Two of these plates form a fork on a front wishbone and hold the lower eye of a spring damper. Dimensions are from the eye's centre.

- The eye is 24 mm wide over its collars, which are 18 mm across with 0.5 mm chamfers. The fork opens 24.5 mm and is drawn shut by an M10 bolt with 25 kN.
- Under each plate runs a leg of the wishbone, a 16 mm steel tube whose crest lies 20 mm below the eye. Seen from above, the leg's axis is 12.2 mm off the fork's middle at the eye, and moves outward by 10° toward the vehicle's centre.
- The spring's seat, 48 mm across, starts 37 mm above the eye and tilts a little with travel.
- The damper pushes with up to 1.7 kN, shared by two plates.
- Road spray.
- 400 a year.

At 850 N a plate, the damper asks little: 21 MPa of bearing on a 10 mm bolt in 4 mm steel. The bolt asks more. Its 25 kN press each plate under the collar, on a ring from the 10.3 mm hole to 17 mm, with about 174 MPa. S355 bears that, and 4 mm still lets the fork close its 0.5 mm of play.

The plate is flat and cut by laser, so one shape serves all four places. Its foot is straight, 34 mm long, and stands on the leg's crest 20 mm below the hole.

The foot reaches 24 mm toward the vehicle's centre but only 10 mm outward. The leg runs at a slant, and passes right under the plate about 12 mm inboard of the eye, so the longer side has tube beneath it to weld to. The top ends 14 mm above the eye with 12 mm corners, well below the spring's seat.

CAD program (CadQuery, mm):

```python
"""Damper lug, drawn lying flat. The origin is the hole's centre on one face; y points up on the vehicle, and x away from the vehicle's centre."""

import cadquery as cq

TYRE_D = 320
AXLE_Z = TYRE_D / 2
STUD_H = 20
LUG_T = 4
KNUCKLE_FLAT = 20
ARM_T = 6
ARM_Z = (AXLE_Z - KNUCKLE_FLAT - STUD_H, AXLE_Z + KNUCKLE_FLAT + ARM_T + STUD_H)   # lower and upper wishbone
LEG_D = 16
FRONT_EYE = (215, ARM_Z[1] + 28)

z = ARM_Z[1] + LEG_D / 2 - FRONT_EYE[1]

result = (
    cq.Workplane("XY")
    .polyline([(-24, z), (10, z), (15, 14), (-13, 14)])
    .close()
    .extrude(LUG_T)
    .edges("|Z")
    .edges(">Y")
    .fillet(12)
    .faces(">Z")
    .workplane(origin=(0, 0, 0))
    .hole(10.3)
)
```
